- Closes the top of a winch handle's palm knob over the bearing screw. The crew must get it out with a blade, and press it back.
- Datum: the seam round the knob, z = 0.
- Seat: a flat ledge in a rigid ASA dome at z 17.5, out to 35.6 mm across. Inside it, a 30 mm hole runs down to an edge at z 11.5.
- A soft cover surrounds the opening, 35.8 mm across, up to z 18.7.
- Keep clear of a screw head 8 mm across flats up to z 14.9, a 20 mm washer up to z 10.8 and a 28 mm sleeve up to z 8.6.
- The palm presses on it with 250 N and slides over it.
- Sun, salt spray; 8,000 a year.

The palm's push must go into the ledge and not into the fastening, so a domed pad rests on the ledge. Four separate hooks hold it down. It is moulded in black ASA, like its seat a plastic that stands the sun.

Each hook is 6 mm wide, 1.2 mm thick and reaches 8.2 mm down. Its barb overlaps the hole's edge by 0.4 mm. Springing in strains it by about 1.5 × 1.2 × 0.4 / 6.3² = 1.8%. The barb has a ramp each way, because a square one would lock the plug in. The hooks stay slightly sprung, which stops rattle. Their grip against a pull is to be tested.

A notch under the rim, 5 mm wide and 1 mm high, takes the blade. A small flat on the rim hides the gate's stub in the seam. The top is a smooth dome, 2.4 mm thick at its centre.

CAD program (CadQuery, mm):

```python
"""Knob plug. Hides the screw. Its four hooks draw it down on the ledge of its seat; a blade in the notch under its rim springs them out."""

import math

import cadquery as cq

core_draft = 0.6
knob_d = 61
band_h = 2.7
cap_h = 23
plug_rim = (17.5, 20.2)
snap_play = 0.1
corner_r = 0.5
hook_fit = 0.1
collar_r, collar_z, ledge_z = 15, 11.5, 17.5
core_outside = [(28.3, band_h), (27.3, 9), (24, 14.6), (17.8, ledge_z)]
plug_t, hook_w, hook_t, hook_barb, hook_tip = 2.4, 6, 1.2, 0.5, (14.6, 9.3)
hook_r, hook_z = collar_r - snap_play, collar_z + snap_play + hook_fit
hook_outside = [(hook_r, ledge_z), (hook_r, hook_z), (hook_r + hook_barb, hook_z - hook_barb), hook_tip]  # a ramp each way, so that it goes in and comes out
pry_w, pry_h = 5, 1  # a notch for a blade under the plug's rim
gate_room = 0.6  # for a gate's stub, between a flat on the plug's rim and the edge of the opening
plug_flat = core_outside[-1][0] - gate_room

hook_in = hook_r - hook_t
under_end = (hook_in - 0.2, ledge_z + 1)


def dome_middle(top_z, end):
    """The middle of an arc that starts level on the axis at top_z and runs to end."""
    angle = math.atan2(top_z - end[1], end[0])
    radius = end[0] / math.sin(2 * angle)
    return radius * math.sin(angle), top_z - radius * (1 - math.cos(angle))


# the hooks: a drafted cross, cut to a ring
tip_w = hook_w - 2 * (ledge_z - hook_tip[1]) * math.tan(math.radians(core_draft))
bar = (
    cq.Workplane("YZ")
    .polyline([(-hook_w / 2, ledge_z), (-tip_w / 2, hook_tip[1]), (tip_w / 2, hook_tip[1]), (hook_w / 2, ledge_z)])
    .close()
    .extrude(knob_d / 2, both=True)
)
hook_ring = (
    cq.Workplane("XZ")
    .polyline([*hook_outside, (hook_in + 0.1, hook_tip[1]), (hook_in, ledge_z)])
    .close()
    .revolve(360, (0, 0, 0), (0, 1, 0))
)
hooks = bar.union(bar.rotate((0, 0, 0), (0, 0, 1), 90)).intersect(hook_ring)

# the domed cap
cap = (
    cq.Workplane("XZ")
    .moveTo(0, cap_h)
    .threePointArc(dome_middle(cap_h, plug_rim), plug_rim)
    .lineTo(plug_rim[0] + 0.1, ledge_z)
    .lineTo(hook_in, ledge_z)
    .lineTo(*under_end)
    .threePointArc(dome_middle(cap_h - plug_t, under_end), (0, cap_h - plug_t))
    .close()
    .revolve(360, (0, 0, 0), (0, 1, 0))
    .edges(
        cq.selectors.NearestToPointSelector((0, 0, plug_rim[1]))
        + cq.selectors.NearestToPointSelector((0, 0, under_end[1]))
    )
    .fillet(corner_r)
)

notch = cq.Workplane("XY", origin=(collar_r, 0, ledge_z)).box(pry_w, pry_w, pry_h, centered=(False, True, False))
flat = cq.Workplane("XY", origin=(0, plug_flat, 0)).box(knob_d, knob_d, knob_d, centered=(True, False, True))

result = cap.union(hooks).cut(notch).cut(flat)
```
